A tailless drone without a rudder needs an upright surface at its right wing tip to keep it pointing straight, at speeds up to 140 km/h and a side load of about 7 N in a slip; it may also touch the grass at landing. It joins a foam wing at a tip rib of 219 mm chord and about 20 mm thickness, whose trailing edge is 6 mm higher than its leading edge; under that tip is a recess 16 mm deep inboard, starting 44 mm behind the leading edge and 85 mm long, with its flat roof 3 mm above the leading edge. From 167 mm behind the leading edge the wing's tail is an elevon, which ends 4.5 mm inboard of the rib, swings 28° up and down and must stay free. The tip may stand no more than 50 mm further out than the rib, and 1,000 right-hand pieces are needed a year.

Bead foam matches the wing's flexibility and survives a tip touching the grass. The winglet is moulded lying tilted, so that both the flat stub and the upright blade draw from a two-part mould.

The stub continues the wing for 8 mm, then bends through 79° on a 20 mm radius. A curve avoids the sharp inner corner at which foam would tear. The blade leans out 11° and rises just over 100 mm, and its top ends about 43 mm outboard of the rib, inside the limit.

A half lap, 16 mm long and 85 mm wide at its root, fills the recess and sets the position while the glue cures. The 7 N acts some 60 mm up, giving 420 N mm. The glue ends at the elevon's hinge. Over the tip section ahead of it, roughly 6,400 mm³, that is 0.07 MPa.

The blade's chord shrinks to 144 mm at the top, and its tail is turned in by up to 8 mm.

CAD program (CadQuery, mm):

```python
"""Right winglet. The origin is the leading edge of the wing's tip rib; outboard is -x, and y runs aft along the rib's chord,
which slopes up 1.6 degrees on the aircraft. The TIP and LAP values are places on the aircraft's left side, mirrored at the end."""

import math
import cadquery as cq

TIP_X = 575
TIP_NOSE = (341, 44)
TIP_TAIL = (560, 50)
EDGE_T = 3
AEROFOIL = [(0, 0, 0), (0.5, 0.85, 0.6), (2, 1.85, 1.2), (5, 3.1, 1.85), (10, 4.3, 2.4), (20, 5.45, 2.85), (30, 5.7, 2.95),
            (45, 5.15, 2.8), (60, 3.85, 2.35), (75, 2.2, 1.65), (90, 0.7, 0.75), (100, 0, 0)]
RIB_POINTS = 22
STUB, BEND_R, BEND_ANGLE, BEND_END = 8, 20, 79, 44
WINGLET = [(-20, -12, 213, 1, 1, 0), (0, 0, 219, 1, 1, 0), (12, 9, 222, 0.93, 1, 0.5), (24, 20, 224, 0.78, 1, 2), (36, 31, 226, 0.68, 0.95, 4.5),
           (60, 47, 230, 0.62, 0.9, 7), (85, 65, 234, 0.55, 0.8, 8), (103, 79, 241, 0.44, 0.66, 8), (113, 89, 245, 0.3, 0.46, 8), (118, 103, 247, 0.12, 0.2, 8)]
WINGLET_RAKE = 0.05  # the top edge climbs toward the rear
LAP, LAP_Y = 16, (385, 470)  # half lap under the wing tip


def curve(rows, at, column=1):
    """A column of a table, read on a smooth curve that doesn't overshoot its rows."""
    xs, ys = [r[0] for r in rows], [r[column] for r in rows]
    rates = [(b - a) / (q - p) for p, q, a, b in zip(xs, xs[1:], ys, ys[1:])]
    slopes = [rates[0], *(2 * p * q / (p + q) if p * q > 0 else 0 for p, q in zip(rates, rates[1:])), rates[-1]]
    k = min(max(sum(x <= at for x in xs) - 1, 0), len(xs) - 2)
    h = xs[k + 1] - xs[k]
    t = (at - xs[k]) / h
    return (1 + 2 * t) * (1 - t) ** 2 * ys[k] + t * (1 - t) ** 2 * h * slopes[k] + t * t * (3 - 2 * t) * ys[k + 1] + t * t * (t - 1) * h * slopes[k + 1]


def steps(first, last, count):
    return [first + (last - first) * k / (count - 1) for k in range(count)]


def rounding(distance, radius):
    """0 at an edge, rising on a quarter circle to 1."""
    return math.sqrt(1 - (1 - min(max(distance / radius, 0), 1)) ** 2)


def chord_shares():
    """Stations of a rib, closer together at its ends."""
    return [(1 - math.cos(a)) / 2 for a in steps(0, math.pi, RIB_POINTS)]


def section_height(share, chord, side, fullness):
    """The skin above (side 1) or below (-1) the chord line."""
    share = min(max(share, 0), 1)
    table = [(math.sqrt(at / 100), above, below) for at, above, below in AEROFOIL]
    edge = EDGE_T / 2 * share * rounding((1 - share) * chord, 2 * EDGE_T)
    return side * (fullness * curve(table, math.sqrt(share), 1 if side > 0 else 2) * chord / 100 + edge)


def skin_line(points, up):
    """One side of a rib. It leaves the nose, and meets the round tail, square to the chord."""
    first, last = points[1] - points[0], points[-1] - points[-2]
    ways = [up * first.dot(up), up * last.dot(up)]
    return cq.Edge.makeSpline(points, tangents=ways, parameters=list(range(len(points))), scale=False)


LAP_OUTLINE = [(TIP_X - LAP, LAP_Y[0] + 3), (TIP_X + 5, LAP_Y[0] - 1), (TIP_X + 5, LAP_Y[1] + 1), (TIP_X - LAP, LAP_Y[1] - 3)]
LAP_Z = TIP_NOSE[1] + 3


def winglet_path(run):
    """A point of the winglet's middle surface, and the way on from it."""
    bend = min(max(run - STUB, 0) / BEND_R, math.radians(BEND_ANGLE))
    way = cq.Vector(math.cos(bend), 0, math.sin(bend))
    beyond = max(run - STUB - BEND_R * bend, 0)
    return cq.Vector(min(run, STUB) + BEND_R * math.sin(bend), 0, BEND_R * (1 - math.cos(bend))) + way * beyond, way


def winglet_chord(run):
    """Nose and tail of a winglet's rib, and the way that its thickness lies."""
    nose, tail, toe = (curve(WINGLET, run, c) for c in (1, 2, 5))
    at, way = winglet_path(run)
    up = way.cross(cq.Vector(0, 1, 0))
    rake = way * (WINGLET_RAKE * (tail - nose) / 2 * max((run - BEND_END) / (WINGLET[-1][0] - BEND_END), 0))
    return at + cq.Vector(0, nose, 0) - rake, at + cq.Vector(0, tail, 0) + rake + up * toe, up


def winglet_blank():
    """In the winglet's own frame, whose origin is the nose of the wing's tip rib."""
    ribs, top = [], WINGLET[-1][0]
    for run in [*steps(WINGLET[0][0], BEND_END, 11), *steps(BEND_END + 8, top - 11, 8), top - 5.5, top - 2, top]:
        nose, tail, up = winglet_chord(run)
        lines = [[nose + (tail - nose) * share + up * round(section_height(share, tail.y - nose.y, side, curve(WINGLET, run, column)), 5) for share in chord_shares()]
                 for side, column in ((1, 3), (-1, 4))]
        ribs.append(cq.Wire.assembleEdges([skin_line(line, up) for line in lines]))
    return cq.Workplane(obj=cq.Solid.makeLoft(ribs))


def winglet_root_cut():
    """All that lies inboard of the wing's tip, but for the lap."""
    lap = cq.Workplane("XY", origin=(0, 0, LAP_Z)).polyline(LAP_OUTLINE).close().extrude(-70)
    slope = math.degrees(math.atan2(TIP_TAIL[1] - TIP_NOSE[1], TIP_TAIL[0] - TIP_NOSE[0]))
    return (
        cq.Workplane("XY")
        .box(200, 500, 130)
        .translate((TIP_X - 100, sum(LAP_Y) / 2, LAP_Z))
        .cut(lap)
        .translate((-TIP_X, -TIP_NOSE[0], -TIP_NOSE[1]))
        .rotate((0, 0, 0), (1, 0, 0), -slope)
    )


result = winglet_blank().cut(winglet_root_cut()).mirror("YZ")
```
